We need the arm of a valve handle, 2,000 a year. It turns the valve and also houses the latch's linkage. Take the stem's axis as zero, the knob's side as positive.

The arm is held in a 10 mm reamed bore through a hub of 25.9 diameter. The hub turns in a fixed collar of 26 mm bore, and the arm comes out through a window in the collar, whose ends stop it. At the far end a knob slides on it. The knob's guide is 10.1 mm, with its mouth at 108 and its floor at 123; it moves 4 mm outward when pulled. A 5 mm pull rod runs down the middle.

Inside the hub, at the other end of the rod, sits a 9.95 mm latch pin. Latched, its nose stands in a hole in the collar and its shoulder bears on the collar's bore. Its rear face is at -5.2 latched, and the arm must stop it at -1.2. A spring, 7.3 outside and 14 mm long when latched, pushes on that face and needs a seat.

A 150 N knock may come at the ball's centre, 121 mm out, or 125 when pulled. The line may be at 93 °C.

A rod through the middle means a tube. Ground to 10.04 mm over its whole length, it is a press fit in the hub's 10 mm bore and a slide in the knob's 10.1, so one diameter does both.

The bore is 5.5 mm, 0.25 clear of the rod each side. The inner end is opened to 7.5 mm for 10 mm, which seats the spring at +8.8. Its rim stops the pin at -1.2. The length of 123.7 mm ends 0.5 short of the knob's floor.

The pocket is the weakest section, at 68 mm³. If the knock's whole moment reached it, 150 N x 116 mm / 68 mm³ would be about 255 MPa. Annealed 304, at 205, could stay bent. I therefore start from cold-drawn 304 pipe, which yields at about 400, and turn only the ends before grinding.

CAD program (build123d, mm):

```python
"""Lever. Here z = 0 is its inner end, at -1.2 from the stem's axis, and the knob's end points to -Z."""

from math import sqrt
from build123d import *

EDGE = 0.4  # broken edges
FIT = 0.1  # clearance, taken off the shaft
HUB_D = 26
INSERT_Z = 13
GUIDE_DEPTH = 15
LEVER_D, KNOB_REACH = 10, 121
TUBE_D, TUBE_BORE = LEVER_D + 0.04, 5.5  # the lever is a ground tube, pressed into the hub's reamed bore
STROKE = 4  # draws the nose 1.1 clear of the collar
PIN_D, PIN_LEN = LEVER_D - FIT / 2, 7
SPRING_LEN = 14
POCKET_D, POCKET_DEPTH = 7.5, SPRING_LEN - STROKE  # in the lever, for the spring
PIN_X = sqrt((HUB_D / 2) ** 2 - (PIN_D / 2 - EDGE) ** 2) - PIN_LEN  # latched, the pin's shoulder bears on the collar's bore
ROD_LEN = PIN_X + KNOB_REACH - INSERT_Z + GUIDE_DEPTH
LEVER_LEN = ROD_LEN - STROKE - 0.5
DOWN = (Align.CENTER, Align.CENTER, Align.MAX)


def rims(part, *places):
    """The circular edges round Z at each (diameter, height)."""
    circles = part.edges().filter_by(GeomType.CIRCLE)
    return [e for e in circles for d, z in places if abs(e.radius - d / 2) < 0.01 and (e.arc_center - Vector(0, 0, z)).length < 0.01]


with BuildPart() as lever:
    Cylinder(TUBE_D / 2, LEVER_LEN, align=DOWN)
    CounterBoreHole(TUBE_BORE / 2, POCKET_D / 2, POCKET_DEPTH)
    chamfer(rims(lever, (TUBE_D, 0), (TUBE_D, -LEVER_LEN)), EDGE)

result = lever.part
```
